Design the pin that couples a tractor's top link to an implement. The link's ball is 51 mm wide and takes a 25.4 mm pin. It sits between two cheeks 53 mm apart, each 19 mm thick with its ring, with 26 mm holes, so the outer faces are 91 mm apart. The pull reaches 44 kN when the implement bounces. The driver fits the pin by hand, in mud and rain, and locks it with a standard 11 mm linch pin; 20 are needed a year.

The ball fixes the diameter at 25.4 mm, so the load decides the steel. With supports at the cheeks' middles, 72 mm apart, the bending moment is 44 kN / 4 × (72 − 25.5) = 512 N m. Over 1,609 mm³ that is 318 MPa. Mild steel would bend, so I take C45, ordered as cold-drawn bar.

Everything is round but one hole, so the pin is turned, then cross-drilled. A 32 mm head, 8 mm thick, stops it on the 26 mm hole. The shank is 114 mm long. The 12 mm linch hole lies 14 mm from the tip, so its near edge is 3 mm outside the far ring and the linch pin goes in without a struggle. Beyond the hole 8 mm of steel remain. A 2 mm chamfer helps the tip find ball and cheek. Zinc plating keeps rust from locking it in.

The model, in CadQuery:

```python
"""Top pin."""

import cadquery as cq

TOP_PIN_D = 25.4
HITCH_LINCH_HOLE = 12
HITCH_LINCH_FROM_END = 14


def headed(d, length, head_d, head_h, lead):
    """The profile of a pin whose head stands on z = 0."""
    r, head = d / 2, head_d / 2
    return [(0, -length), (r - lead, -length), (r, lead - length), (r, 0), (head, 0), (head, head_h - 1), (head - 1, head_h), (0, head_h)]


TOP_PIN_LENGTH = 114

pin = (
    cq.Workplane("XZ")
    .polyline(headed(TOP_PIN_D, TOP_PIN_LENGTH, 32, 8, 2))
    .close()
    .revolve(360, (0, 0), (0, 1))
)
linch_hole = (
    cq.Workplane("YZ")
    .center(0, HITCH_LINCH_FROM_END - TOP_PIN_LENGTH)
    .circle(HITCH_LINCH_HOLE / 2)
    .extrude(TOP_PIN_D, both=True)
)

result = pin.cut(linch_hole)
```
